Two of these pieces, one turned half round, close the upright body of a home robot under its padding and cloth; we need 4,000 a year. Measured from the body's centreline and the floor, the outside has a radius of 167 mm up to z = 560, where a top shell of about 0.5 kg and 166.6 mm inner radius laps over it, held by three M3 screws per half at z = 569, one straight ahead and one 60 degrees to either side. Each half fastens with M4 screws to two posts whose outer faces lie 125 mm ahead of the centreline at x = ±62, takes its height from a 2 mm deck of 162 mm radius with its underside at z = 490, stays clear of a bumper that rises to z = 123 when pushed in and of its hinges inside up to z = 155, and lets out speaker sound, cooling air and the beams of three 16 mm range sensors at z = 148, at 0 and ±60 degrees.

Since one piece has to serve as front and rear, one upright edge carries a 1.1 mm tongue and the other its rebate; turned half round, they meet. It is moulded in ABS with a 2.5 mm wall, and all windows run along the mould's opening, so they need no slides. That includes the side sensors' windows, which are 14 mm wide as seen from the front but about 27 mm along the slanted wall.

Four hollow bosses reach in to the posts at z = 190 and 440, with the screw heads sunk in them. Three short ribs grip the deck's rim from above and below, less than 0.1 mm clear, and set the height. The two upper ones have their ends nearest the middle cut along the mould's opening, with draft, at x = ±75: if these ends pointed at the centreline, they would hook the core by 2.3 mm. Four ring ribs 5 mm deep stiffen the wall, the lowest at z = 175, over the bumper's hinges. Eighteen slots of 5 x 70 mm pass sound and air. At the lap, pads thicken the wall to 4.1 mm, enough for 4 mm threaded inserts. The inserts' holes are drilled after moulding, as two of them run 60 degrees off the mould's opening.

CAD program (CadQuery, mm):

```python
"""Body shell. The front half; the same moulding, turned round, is the rear half. All of it is under the cloth."""

import math
import cadquery as cq

BODY_R = 170
KNIT = 1
FOAM = 2
WALL = 2.5
SHEET = 2
DRAFT = 0.6
SHELL_R = BODY_R - KNIT - FOAM
SHELL_Z, LAP_Z, LAP, LAP_R, LAP_SCREW_Z = 124, 560, 18, 164.8, 569
CROWN_FOOT_R = 169.1
SHELL_SCREW_ZS, RIB_ZS, VENT_ZS = (190, 440), (175, 310, 400, 520), (245, 355)
VENT_XS, DECK_RIB_SPAN, DECK_RIB_END = range(-48, 49, 12), 36, 75  # the last is where the upper deck ribs end toward the middle
UPPER_Z = 490
POST = 20
POST_X = 62
POST_Y = 115
SONAR_Z = 148


def polar(r, degrees):
    return r * math.cos(math.radians(degrees)), r * math.sin(math.radians(degrees))


def lean(depth, degrees=DRAFT):
    return depth * math.tan(math.radians(degrees))


def ring(points, start, arc):
    """An outline of points (r, z), revolved about the z axis from the angle start."""
    return cq.Workplane("XZ").polyline(points).close().revolve(arc, (0, 0, 0), (0, 1, 0)).rotate((0, 0, 0), (0, 0, 1), start)


def radial(r, turn, z):
    """A point on a round wall, and the way inward from it."""
    return (*polar(r, turn), z), (*polar(-1, turn), 0)


LAP_TURNS = range(30, 360, 60)
BODY_GATE = (0, -SHELL_R, sum(VENT_ZS) / 2)

inner, seat = SHELL_R - WALL, -POST_Y - POST / 2
screws = [(x, z) for x in (-POST_X, POST_X) for z in SHELL_SCREW_ZS]

shell = (
    cq.Workplane("ZX", origin=(0, -inner - 1, 0))
    .pushPoints([((RIB_ZS[0] + RIB_ZS[-1]) / 2, x) for x in (-80, 80)])
    .rect(RIB_ZS[-1] - RIB_ZS[0] - 80, 1.7)
    .extrude(28, taper=DRAFT)
)
for x, z in screws:
    shell = shell.union(cq.Solid.makeCone(7, 7 + lean(40, 1), 40, (x, seat, z), (0, -1, 0)))
shell = shell.intersect(cq.Workplane("XY", origin=(0, 0, SHELL_Z)).circle(inner + 1).extrude(LAP_Z - SHELL_Z))

ribs = [p for z in RIB_ZS[::-1] for p in ((inner, z + 0.85), (inner - 5, z + 0.5), (inner - 5, z - 0.5), (inner, z - 0.85))]
wall = [(inner, SHELL_Z), (SHELL_R, SHELL_Z + 0.2), (SHELL_R, LAP_Z - 0.2), (LAP_R, LAP_Z), (LAP_R, LAP_Z + LAP - 0.3), (LAP_R - WALL, LAP_Z + LAP),
        (LAP_R - WALL, LAP_Z - 2.4), (inner, LAP_Z - 3.4), *ribs]
shell = shell.union(ring(wall, 180, 180))

# cut along the mould's opening, as a radial end would hook the core here
opening = (
    cq.Workplane("XY")
    .polyline([(-DECK_RIB_END, -inner), (DECK_RIB_END, -inner), (DECK_RIB_END + lean(inner), 0), (-DECK_RIB_END - lean(inner), 0)])
    .close()
    .extrude(LAP_Z)
)
for face, away, turn in ((UPPER_Z + SHEET, 1, 225), (UPPER_Z, -1, 270), (UPPER_Z + SHEET, 1, 315)):  # ribs over and under the upper deck's rim set the height of this shell and of the top shell on it
    points = [(r, face + away * z) for r, z in ((inner + 1, -0.4), (inner - 5, 0.4), (inner - 5, 1.4), (inner + 1, 1.85))]
    rib = ring(points, turn - DECK_RIB_SPAN / 2, DECK_RIB_SPAN)
    if away > 0:
        rib = rib.cut(opening)
    shell = shell.union(rib)

for turn in LAP_TURNS[3:]:  # the top shell touches the lap only on these pads
    shell = shell.union(cq.Solid.makeCone(3.8, 8.2, 2.1, *radial(CROWN_FOOT_R - WALL - 0.2, turn, LAP_SCREW_Z)))

tongue = cq.Workplane("XY", origin=(inner + 0.05, -1, SHELL_Z + 2)).box(1.1, 3.5, LAP_Z - SHELL_Z - 12, centered=False)
# rebate for the other half's tongue
rebate = cq.Workplane("XY", origin=(-inner - 1.3, -2.8, SHELL_Z + 1.5)).box(7.3, 3.8, LAP_Z - SHELL_Z - 11, centered=False)
shell = shell.union(tongue).cut(rebate)

for x, z in screws:
    shell = shell.cut(cq.Solid.makeCone(4.8, 4.8 + lean(45 - WALL, 1), 45 - WALL, (x, seat - WALL, z), (0, -1, 0)))
shell = shell.cut(cq.Workplane("XZ", origin=(0, seat + 1, 0)).pushPoints(screws).circle(2.4).extrude(WALL + 2))

# for sound and cooling air
vents = cq.Workplane("XZ", origin=(0, -110, 0)).pushPoints([(x, z) for z in VENT_ZS for x in VENT_XS]).slot2D(70, 5, 90).extrude(60)
sonar = cq.Workplane("XZ", origin=(0, -110, SONAR_Z)).circle(11).extrude(60)
shell = shell.cut(vents).cut(sonar)

window = cq.Sketch().rect(13, 22).vertices().fillet(5)
for x in (-143, 143):
    shell = shell.cut(cq.Workplane("XZ", origin=(x, -55, SONAR_Z)).placeSketch(window).extrude(50, taper=-1))

# a pocket 0.6 deep, in which a gate's vestige lies clear of the cloth
shell = shell.cut(cq.Solid.makeCone(6, 4, 1.2, (BODY_GATE[0], BODY_GATE[1] - 0.6, BODY_GATE[2]), (0, 1, 0)))

for turn in LAP_TURNS[3:]:
    shell = shell.cut(cq.Solid.makeCylinder(2, 6, *radial(CROWN_FOOT_R - WALL, turn, LAP_SCREW_Z)))

result = shell
```
